Background: a driverless truck's battery, up to 40 kg, sits above its drive unit and slides out forwards for service.

Datum: x back from the nose, y from the middle, z from the floor.
- Supports: two upright plates, 20 thick, at y = ±160, tops at z = 560 from x = 235 to 295, each with M8 threads at x = 250 and 282. A wall stands at x = 295.
- Battery: 312 wide, from x = 107 to 295, also screwed to the wall. Its underside is at z = 564.
- The drive unit beneath rises to z = 553.
- A removable nose bracket hangs underneath on two M5 screws at x = 52, y = ±60. It turns up in front of the plate, in a bend that starts at x = 33.
- A cable clamp stands on top, on M5 screws at x = 68 and 104, y = -167.
- The side covers need backing close behind their front edges, at x = 120 to 140 near y = ±396, through soft trim 6 thick.
- 1,000 a year.

There are 4 mm between the supports and the battery, and 7 mm of air below, so a flat 4 mm plate is what fits. It is laser cut from S355 and zinc plated, with no folds.

The battery's weight acts at x = 201, 34 mm ahead of the supports. That is 392 N x 34 mm, or 6.7 N m at each upright. Counting only 60 mm of plate width there, the stress is 42 MPa, and the battery's screws to the wall relieve it further.

Sliding the battery out is the harder case. Those screws are then out, and the weight comes to the plate's front edge at x = 35, 200 mm ahead of the supports. That is 392 N x 200 mm, or 39 N m at each upright, and 245 MPa on the same 60 mm: more than the 235 MPa at which S235 yields. That is why the plate is of S355, in the same 4 mm: it yields at 355 MPa, 1.45 times that stress. It is no stiffer than S235, and on the same 60 mm the front edge dips by about 8 mm. The drive unit's highest point, its steering motor, stands between the supports, behind that dip.

The plate is 352 wide and narrows at the front corners. Two arms, 20 wide, reach out to y = ±390; with their trim they back the covers at 396. They are part of the same cut, so no extra brackets are needed.

The nose bracket's screws are countersunk, which leaves the top flat. The clamp's two M5 threads are tapped straight into the plate.

The part in build123d (millimetres):

```python
"""Shelf, of steel S355. x and y as in the truck; z = 0 is its underside, 560 above the floor."""

from build123d import *

CLEAR = {3: 3.4, 4: 4.5, 5: 5.5, 6: 6.6, 8: 9, 10: 11, 12: 13.5, 16: 17.5}  # ISO 273, medium
SIDES = (-1, 1)
ARM_Y = 220
ARM_W = 100
ARM_INNER = ARM_Y - ARM_W / 2
RAIL_X = 307
BULKHEAD_T = 12
BULKHEAD_X = RAIL_X - BULKHEAD_T
SPINE_T = 20
SPINE_Y = ARM_INNER - SPINE_T / 2
SHELF_T, SHELF_FRONT, SHELF_HALF, SHELF_SCREW_X = 4, 25, 176, (250, 282)
NOSE_BRACKET_SCREWS = [(52, -60), (52, 60)]
LEAD_CLAMP_AT, LEAD_CLAMP, LEAD_CLAMP_SCREWS = (86, -186), (62, 36, 20), [(68, -167), (104, -167)]
STAY_X = (120, 140)
STAY_Y = 390


def turned(*points):
    """A body of revolution about z, from its half section (radius, z)."""
    with BuildPart() as body:
        with BuildSketch(Plane.XZ):
            with BuildLine():
                Polyline(*points, close=True)
            make_face()
        revolve(axis=Axis.Z)
    return body.part


def outline(*points, rounded=()):
    """A flat polygon; rounded lists (corner number, radius)."""
    with BuildSketch() as flat:
        with BuildLine():
            Polyline(*points, close=True)
        make_face()
        for k, radius in rounded:
            fillet(flat.vertices().sort_by_distance((*points[k], 0))[0], radius)
    face = flat.sketch.face()
    return face if face.normal_at().Z > 0 else -face


def mirrored(half):
    """The corners of an outline that is symmetric about its first axis."""
    return [*half, *((a, -b) for a, b in reversed(half))]


def holes(diameter, places):
    with BuildSketch() as pattern:
        with Locations(*places):
            Circle(diameter / 2)
    return pattern.sketch


def countersink(size):
    """The seat of an ISO 10642 head, down from z = 0."""
    return turned((0, 0), (1.12 * size, 0), (0, -1.12 * size))


front, shoulder = SHELF_FRONT + 2 * SHELF_T + 2, LEAD_CLAMP_AT[0] - LEAD_CLAMP[0] / 2
with BuildPart() as shelf:
    with BuildSketch():
        add(outline(*mirrored([(front, SHELF_HALF - 30), (shoulder, SHELF_HALF), (STAY_X[0], SHELF_HALF), (STAY_X[0], STAY_Y), (STAY_X[1], STAY_Y), (STAY_X[1], SHELF_HALF), (BULKHEAD_X - 1, SHELF_HALF)]),
                    rounded=[(0, 20), (13, 20), (2, 4), (11, 4), (5, 4), (8, 4)]))
        add(holes(CLEAR[8], [(x, side * SPINE_Y) for x in SHELF_SCREW_X for side in SIDES]), mode=Mode.SUBTRACT)
        add(holes(5, LEAD_CLAMP_SCREWS), mode=Mode.SUBTRACT)
        add(holes(CLEAR[5], NOSE_BRACKET_SCREWS), mode=Mode.SUBTRACT)
    extrude(amount=SHELF_T)
    with Locations(*[(x, y, SHELF_T) for x, y in NOSE_BRACKET_SCREWS]):
        add(countersink(5), mode=Mode.SUBTRACT)

result = shelf.part
```
